One piece hangs the whole left arm on the drive that lifts it sideways. Datum: the drive's axis, which points forward, and the end face of its output.

The output is 38 mm across, with eight M4 threads on a 28 circle, the first at 22.5°. The drive's fixed housing, 70 across, ends 7 mm behind the datum face. Within it the gear's case, 62 across, reaches to 5.5 mm behind that face, and a fixed read head, 21 to 29 above the axis, to 2.7 mm.

The arm's tube hangs below. It offers a flat 2 mm behind the datum face, from 38 to 64 below the axis and 56 wide, less its upper inner corner. Below the flat the tube's wall is open down to 69, for the piece to fill. Flat and opening form one pocket in the tube's front, with its lower corners rounded at 22 mm. Heights below the axis: M4 threads 12 either side at 58 and 16 outward at 46; holes for 4 mm pins 21 inward at 54 and 23 outward at 44. Nothing may stand more than 14.5 mm forward of that flat, or it stands out in front of the tube.

The drive gives up to 70 N m about its axis. The shoulder's other drive can swing the arm fore and aft with 107 N m. Ten a year.

Two loads act here: 70 N m in the plane of the piece and 107 N m that tries to peel it off the tube. I mill it from 7075 as a 70 mm disc with a pad below it.

The output centres in a 2 mm recess. Eight M4 screws clamp a 4 mm web, with their heads sunk from the front.

In the plane, two spring pins take the torque. They are 45 mm apart, so each carries 70 / 0.045 = 1.6 kN and, sitting 6 mm deep in its hole, presses on it with 65 MPa.

Peeling is harder. Prying about the flat's lower edge, the screws have levers of 6, 6 and 18 mm, and 107 N m loads the upper one with about 4.9 kN, or 550 MPa in an M4. That is nearly all that class 8.8 bears (580 MPa proof), so these three screws must be class 12.9 (970 MPa). Then it holds, but with the least reserve here. The pad is 13 mm thick against the disc's 10, for sunk heads with 8 mm under them, and stays behind the tube's foremost line. A ring groove and small holes complete the face.

CAD program (CadQuery, mm):

```python
"""Left arm cheek. The origin lies on the drive's axis, 33 mm behind the datum face (y = -33); x points outward, y to the back and z up."""

import cadquery as cq

R6 = 3.2
RUN = 0.05
PIN_HOLE = 4.05                                         # H12, for a spring pin ISO 8752 of 4
LEAD = 0.4                                              # lead-in chamfer
CLEARANCE = 4.5
COUNTERBORE = 8
RECESS = 2
OUTPUT, OUTPUT_PCD, OUTPUT_HOLES = 38, 28, 8


def front_view(y):
    """A workplane at y, seen from the front: (x, z)."""
    return cq.Workplane("XZ", origin=(0, y, 0))


def pad(y0, y1):
    u0, u1, v0, v1, radius = PAD
    return (
        front_view(y0)
        .center((u0 + u1) / 2, (v0 + v1) / 2)
        .rect(u1 - u0, v1 - v0)
        .extrude(y0 - y1)
        .edges("|Y")
        .fillet(radius)
    )


BARREL_D = 70
ARM_CHEEK_Y, PAD_Y, PAD = (-41, -31), -44, (-28, 28, -69, -23, 22)
PAD_SCREWS = [(-12, -58), (12, -58), (16, -46)]
PAD_PINS = [(-21, -54), (23, -44)]      # blind in the cheek

front, back = ARM_CHEEK_Y

# barrel and pad, with a fillet where their outlines cross
piece = (
    front_view(front)
    .circle(BARREL_D / 2)
    .extrude(front - back)
    .union(pad(front, back))
    .edges("|Y")
    .edges(cq.selectors.BoxSelector((-25, front, -33), (25, back, -25)))
    .fillet(R6)
)

piece = piece.copyWorkplane(front_view(front)).circle(54 / 2).circle(18 / 2).cutBlind(-2)
piece = piece.union(pad(PAD_Y, back))
piece = piece.copyWorkplane(front_view(front)).circle(9 / 2).cutBlind(-3)
piece = piece.copyWorkplane(front_view(front)).polarArray(31, 10, 160, 5).hole(3.4)

# output seat: a bore with a lead-in at its mouth
piece = (
    piece.copyWorkplane(front_view(back))
    .circle((OUTPUT + RUN) / 2)
    .cutBlind(RECESS)
    .edges(cq.selectors.BoxSelector((-1, back - 0.1, -1), (1, back + 0.1, 1)))
    .chamfer(LEAD)
)
piece = (
    piece.copyWorkplane(front_view(front))
    .polarArray(OUTPUT_PCD / 2, 180 / OUTPUT_HOLES, 360, OUTPUT_HOLES)
    .cboreHole(CLEARANCE, COUNTERBORE, 4)
)

piece = piece.copyWorkplane(front_view(PAD_Y)).pushPoints(PAD_SCREWS).cboreHole(CLEARANCE, COUNTERBORE, 5)
piece = piece.copyWorkplane(front_view(back - 7)).pushPoints(PAD_PINS).hole(PIN_HOLE)

result = piece
```
